When a charging connector is pushed into a car, the car's 6 mm earth pin must meet this part before any live pin meets its socket; the live sockets start 13 mm behind the connector's face. From that face, the housing gives it a round seat that runs from 10.2 to 38.5 mm, widens on the way from 9.2 to 9.8 mm and is closed in front but for a 7 mm opening. A plate with a 6.3 mm hole backs it from 40.5 mm on, and a sponge between the two must seal round it. A stranded 6 mm² core and one thin resistor lead are joined on behind. It carries fault current, may add at most 15 N to the push, and sees damp air at -20 to +45 °C. 20,000 a year.

It must conduct, spring and take a crimp. Chromium-zirconium copper does all three, and silver plating keeps the contact resistance low in damp air. The form is round, so it is turned from 9.525 mm bar.

The mouth lies 10.5 mm behind the face, 2.5 mm ahead of the live sockets. Two crossed slits, 17 mm deep, make four fingers. Only a short land at the mouth is 5.8 mm wide; behind it the bore opens to 6.2 mm, so the pin rubs in one place. Each finger bends by 0.1 mm, which stresses it to about 3 × 120,000 × 0.1 × 0.9 / 15.75² = 130 MPa, well within what this alloy bears. We estimate 5 to 10 N to push the pin in.

The 9 mm body has 0.3 to 0.4 mm of room a side in the seat, so the socket can shift a little to meet the pin, and it gives the sponge a smooth face. Its step down to a 6 mm barrel rests on the plate. The barrel's bore, 3.6 mm wide and 9 mm deep, takes core and resistor lead in one crimp.

CAD program (build123d, mm):

```python
"""Earth contact."""

from collections import namedtuple
from build123d import *

FOAM = 3
SQUEEZE = 1
Way = namedtuple("Way", "tube mouth body fingers pin drilled relief barrel bore top end")  # diameters, depth of the relief, heights of the ends; from body on
POWER_WAY, SIGNAL_WAY = Way(13.8, 7, 9, 8, 6, 5.5, 19.5, 6, 3.6, -13, -56), Way(9.3, 3.6, 5, 4.4, 3, 2.8, 12.5, 3.6, 1.3, -19.5, -52)
EARTH_WAY = POWER_WAY._replace(top=-10.5)  # earth makes first and breaks last; the pilots make last and break first
SOCKET_L = 21
SLIT_W = 0.6
SLIT_L = 17
CRIMP_L = 9
PINCH, LAND_L, RELIEF = 0.2, 2.5, 0.2  # each socket grips at its mouth and is wider than the pin behind it
NOSE_BACK = -38.5
MAT_SEAT = NOSE_BACK - FOAM + SQUEEZE


def turned(*points, arc=360):
    """A profile of (r, z) points, revolved about z."""
    with BuildPart() as body:
        with BuildSketch(Plane.XZ):
            Polygon(*points, align=None)
        revolve(axis=Axis.Z, revolution_arc=arc)
    return body.part


way = EARTH_WAY

_, _, body, fingers, pin, drilled, relief, barrel, bore, top, end = way
root, land, wide, floor, ramp = top - SLIT_L - 1, (pin - PINCH) / 2, (pin + RELIEF) / 2, top - SOCKET_L, 0 if way == SIGNAL_WAY else 2
with BuildPart() as contact:
    add(turned((land + 0.5, top), (fingers / 2, top), (fingers / 2, root), (body / 2, root - 1), (body / 2, MAT_SEAT), (barrel / 2, MAT_SEAT), (barrel / 2, end),
               (bore / 2, end), (bore / 2, end + CRIMP_L), (0, end + CRIMP_L + 0.3 * bore), (0, floor - 0.3 * drilled), (drilled / 2, floor),
               (drilled / 2, top - relief), (wide, top - relief), (wide, top - LAND_L - ramp), (land, top - LAND_L), (land, top - 0.5)))
    with Locations((0, 0, top)), PolarLocations(0, 2, angular_range=180):
        Box(body, SLIT_W, 2 * SLIT_L, mode=Mode.SUBTRACT)

result = contact.part
```
